Eight finger joints in a prosthetic hand turn on this part, so we need 2,400 a year. Each joint is a fork round a tongue. The fork's aluminium cheeks are 1.4 mm thick, with outer faces 10.8 mm apart and 3 mm holes. The tongue has two bronze bushes of 3.00 mm bore, which run from about 0.9 to 3.9 mm on each side of the middle. The tongue must turn freely, with little play.

The worst load is 310 N across the joint, shared by both sides. On one side a nylon cover, whose face stands 1.3 mm over the cheek, has a 6 mm hole through which the part stays visible. On the other side an M2 × 4 screw with a 5 mm wafer head and a locking patch secures it. Light grease, sweat, no seals. It must come out for service.

A headed pin with a screw at the far end can be taken out again, which a pressed or riveted one cannot. It is turned from 420 bar that is sold quenched and tempered, with a yield of 600 MPa.

The shank is 2.97 mm, for 0.03 mm of play, and 10.8 mm long, as wide as the fork. Each side carries 155 N over 2.35 mm from cheek to bush. The M2 hole weakens the shank to a modulus of 2.0 mm³, so the stress is about 180 MPa.

That hole is 6 mm deep, which gives the 4 mm screw room to bottom out nowhere. The head is 5 mm across and 1.3 mm high, flush with the cover. Its edge has a 0.6 mm chamfer and its face a cone 1 mm deep. Neither gives a tool a hold: with these alone, the greased pin turns with its screw, which can then be neither driven home against its locking patch nor undone for service. So a screwdriver slot runs right across the face, 0.8 mm wide and 0.7 mm deep; the head's rim keeps 0.6 mm under it.

The part in build123d (millimetres):

```python
"""Pivot pin, along Z. Z = 0 is the underside of its head, on the cheek's outer face; the middle of the joint is at z = -5.4."""

from build123d import *

FRAME_W = 10.8
PIVOT_D = 3
PIVOT_PLAY = 0.03
HEAD_D = 5
HEAD_H = 1.3
HEAD_RECESS = 2
SLOT_W = 0.8
SLOT_DEPTH = 0.7
LONG_THREAD = 6
ON_FLOOR, HANGING = (Align.CENTER, Align.CENTER, Align.MIN), (Align.CENTER, Align.CENTER, Align.MAX)


def bore(d, start, way, depth):
    return Solid.make_cylinder(d / 2, depth, Plane(start, z_dir=way))


def area(*corners):
    """A polygon that faces up, whichever way round its corners are given."""
    turn = sum(p[0] * q[1] - q[0] * p[1] for p, q in zip(corners, corners[1:] + corners[:1]))
    return Face(Wire.make_polygon(corners if turn > 0 else corners[::-1]))


def turned(profile):
    """A body of revolution about Z from (diameter, z) corners."""
    with BuildPart() as body:
        with BuildSketch(Plane.XZ):
            add(area(*((d / 2, z) for d, z in profile)))
        revolve(axis=Axis.Z)
    return body.part


SHAFT_D = PIVOT_D - PIVOT_PLAY

with BuildPart() as pin:
    Cylinder(SHAFT_D / 2, FRAME_W, align=HANGING)
    chamfer(edges().sort_by(Axis.Z)[0], 0.2)
    Cylinder(HEAD_D / 2, HEAD_H, align=ON_FLOOR)
    chamfer(edges().sort_by(Axis.Z)[-1], 0.6)
    add(bore(2, (0, 0, -FRAME_W), (0, 0, 1), LONG_THREAD), mode=Mode.SUBTRACT)
    add(turned([(0, HEAD_H - HEAD_RECESS / 2), (HEAD_RECESS, HEAD_H), (0, HEAD_H)]), mode=Mode.SUBTRACT)
    with Locations((0, 0, HEAD_H)):  # a screwdriver holds the pin here while its screw is turned
        Box(HEAD_D + 1, SLOT_W, SLOT_DEPTH, align=HANGING, mode=Mode.SUBTRACT)

result = pin.part
```
